Water must not get past the drive plate on the front of a hosed-down IP55 box. The plate's skirt rests on the flat cover and leaves a space under it 59 mm square and 2 high. Taking the shaft axis as centre, the cover has a 36 mm opening there, and four pegs of about 6.5 on a 44 x 44 square pass from the plate into the cover, each with an open screw hole below it. A boss under the plate reaches out to 24 mm from the axis and nearly touches the cover. Screws in the pegs pull the plate down until the skirt lands. The opening and all four pegs must be closed off. We build 20,000 boxes a year.

The space is 2 mm high once the skirt lands, so 3 mm closed-cell EPDM foam is squeezed by a third, and the skirt stops it being crushed further.

One flat pad does all five jobs. It is 58 square, which leaves 0.5 to the skirt on each side. The central hole is 49, so its edge clears the boss by 0.5. Four 6.5 holes fit closely on the pegs, which also locate the pad while the plate is turned over and fitted.

The narrowest web is between the central hole and a peg: 31.1 − 24.5 − 3.25 = 3.4 mm. That is wide enough to cut cleanly and to hold together in handling. A steel-rule die cuts the whole outline in one stroke.

The model, in FreeCAD:

```python
"""Plate gasket."""

import FreeCAD as App
import Part
from FreeCAD import Vector

PEG_GRID = (44, 44, 2, 2)
PAD, PAD_R, PAD_HOLE, PAD_PEG, PAD_T = 58, 2, 49, 6.5, 3  # plate gasket, squeezed by 33%

pad = Part.makeBox(PAD, PAD, PAD_T, Vector(-PAD / 2, -PAD / 2, 0))
corners = [e for e in pad.Edges if abs(e.Vertexes[0].Z - e.Vertexes[1].Z) > PAD_T / 2]
pad = pad.makeFillet(PAD_R, corners)

holes = [Part.makeCylinder(PAD_HOLE / 2, PAD_T)]
dx, dy, nx, ny = PEG_GRID
for i in range(nx):
    for j in range(ny):
        pos = Vector((i - (nx - 1) / 2) * dx, (j - (ny - 1) / 2) * dy, 0)
        holes.append(Part.makeCylinder(PAD_PEG / 2, PAD_T, pos))

result = pad.cut(holes)
Part.show(result)
```
